- Eight of these in a row make the bendable arm of a toy, 80 mm long from the shoulder's ball centre to the hand's. They also join to each other.
- Shoulder end: a hollow 6.5 mm ball with a 1 mm wall, on a 4.3 mm neck.
- Hand end: a socket for a 6.5 mm ball, seat 6.42 mm, mouth 6.15 mm.
- Every joint bends 27° any way and twists freely.
- It must hold 0.011 N·m, the arm with a card in its hand, after long wear, yet bend in a child's fingers: 0.25 N·m at most when new.
- A hard pull should part the joint, not break it. No grease, wires or tools.
- 16 per robot: 960,000 a year.

Eight links over 80 mm set the pitch at 10 mm. Each has a snap socket at one end and a 6.5 mm ball at the other, in acetal, which slides dry and springs well.

The grip must survive wear, so it comes from spring. The seat is 0.08 mm tighter than the ball and touches on three lands only, 2.5 mm wide. Between them the 9.6 mm body is relieved and can flex. The ball is an open cup with a 4.5 mm bore, so it gives as well. I expect about 0.14 N·m when new and half later, to be tested; both lie inside the limits.

The neck stays solid at 4.3 mm with a 0.5 mm blend. At 0.14 N·m it sees 140 / 7.8 = 18 MPa, so the joint moves long before the neck breaks. The mouth is 6.15 mm, which lets a hard pull unsnap it. Two mould slides form the outside.

The model, in FreeCAD:

```python
"""Link."""

import math
import FreeCAD as App
import Part
from FreeCAD import Vector

FINE = 0.6
LINK_PITCH = 10
LINK_D = 9.6
JOINT_D = 6.5
NECK_D = 4.3
JOINT_GRIP = 0.08  # a dry joint bends at about 0.14 N m when new, and at half that later
JOINT_LANDS, JOINT_LAND, JOINT_LEAD = 3, 2.5, 0.3  # a link's socket grips on so many lands of this width, which rise from its rim by the lead-in
JOINT_MOUTH = 6.15
JOINT_THROAT = 5.9
LINK_SKIRT = 1.8
LINK_BORE = 2.4
NECK_BLEND = 0.5
BALL_BORE, BALL_LIP = 4.5, 1.7  # each ball is an open cup, 1 mm thick, that gives as much as its socket does


def slope(degrees):
    return math.tan(math.radians(degrees))


def rise(radius, *across):
    """How high a ball of that radius stands at that distance from its axis."""
    return math.sqrt(radius**2 - sum(v * v for v in across))


def turned(*points):
    """Revolves an outline of (radius, z) about z. A point in a list of its own lies on an arc between its neighbours."""
    def at(point):
        return Vector(point[0], 0, point[1])

    edges = []
    for k, point in enumerate(points):
        after = points[(k + 1) % len(points)]
        if isinstance(point, list):
            edges.append(Part.Arc(at(points[k - 1]), at(point[0]), at(after)).toShape())
        elif not isinstance(after, list):
            edges.append(Part.LineSegment(at(point), at(after)).toShape())
    return Part.Face(Part.Wire(edges)).revolve(Vector(0, 0, 0), Vector(0, 0, 1), 360)


def ball_end(centre):
    """Neck and ball, as points of an outline that ends on the axis."""
    ball, neck = JOINT_D / 2, NECK_D / 2
    return [(neck, centre - rise(ball, neck)), [(ball, centre)], (rise(ball, BALL_LIP), centre + BALL_LIP), (0, centre + BALL_LIP)]


def neck_edges(part):
    return [edge for edge in part.Edges if isinstance(edge.Curve, Part.Circle) and abs(edge.Curve.Radius - NECK_D / 2) < 0.01]


def ball_hollow(centre):
    bore = BALL_BORE / 2
    return turned((0, centre - 2.2), (1, centre - 2.2), (bore - 0.05, centre - 0.8), (bore, centre + BALL_LIP), (0, centre + BALL_LIP))


def ball_socket(*coring):
    """The room of a socket round the origin: a lead-in, a mouth that snaps over the ball, the seat, and the coring behind it."""
    inner, mouth, throat = (JOINT_D - JOINT_GRIP) / 2, JOINT_MOUTH / 2, JOINT_THROAT / 2
    return turned((0, -LINK_SKIRT), (mouth + JOINT_LEAD, -LINK_SKIRT), (mouth, -rise(inner, mouth)), [(inner, 0)], (throat, rise(inner, throat)), *coring, (0, coring[-1][1]))


def link_socket():
    """Relieved between its lands, where socket and ball bend: the joint gives way long before its neck does."""
    wall, deep = JOINT_MOUTH / 2 + JOINT_LEAD, LINK_SKIRT + BALL_LIP
    room = turned((0, -LINK_SKIRT), (wall, -LINK_SKIRT), (wall - deep * slope(FINE), BALL_LIP), (NECK_D / 2, BALL_LIP + 1), (0, BALL_LIP + 1))

    # a land widens by the draft toward its top
    low, high = -LINK_SKIRT, BALL_LIP + 1
    foot = JOINT_LAND / 2
    head = foot + (high - low) * slope(FINE)
    corners = [Vector(wall / 2, y, z) for y, z in ((-foot, low), (foot, low), (head, high), (-head, high))]
    land = Part.Face(Part.makePolygon(corners + corners[:1])).extrude(Vector(wall, 0, 0))
    for k in range(JOINT_LANDS):
        way = 360 * k / JOINT_LANDS
        room = room.cut(land.rotated(Vector(0, 0, 0), Vector(0, 0, 1), way))

    # half a turn puts the seam of the seat between two lands
    seat = ball_socket((JOINT_THROAT / 2 - 0.05, 4.2), (LINK_BORE / 2, 5.6))
    seat = seat.rotated(Vector(0, 0, 0), Vector(0, 0, 1), 180)
    return room.fuse(seat).removeSplitter()


outer, neck, waist = LINK_D / 2, NECK_D / 2, 3.3
link = turned((0, -LINK_SKIRT), (outer - 0.5, -LINK_SKIRT), (outer, 0.5 - LINK_SKIRT), (outer, waist), [(outer - 0.8, waist + 1.8)], (neck, waist + 3), *ball_end(LINK_PITCH))
link = link.makeFillet(NECK_BLEND, neck_edges(link))
link = link.cut(link_socket()).cut(ball_hollow(LINK_PITCH))

result = link.removeSplitter()
Part.show(result)
```
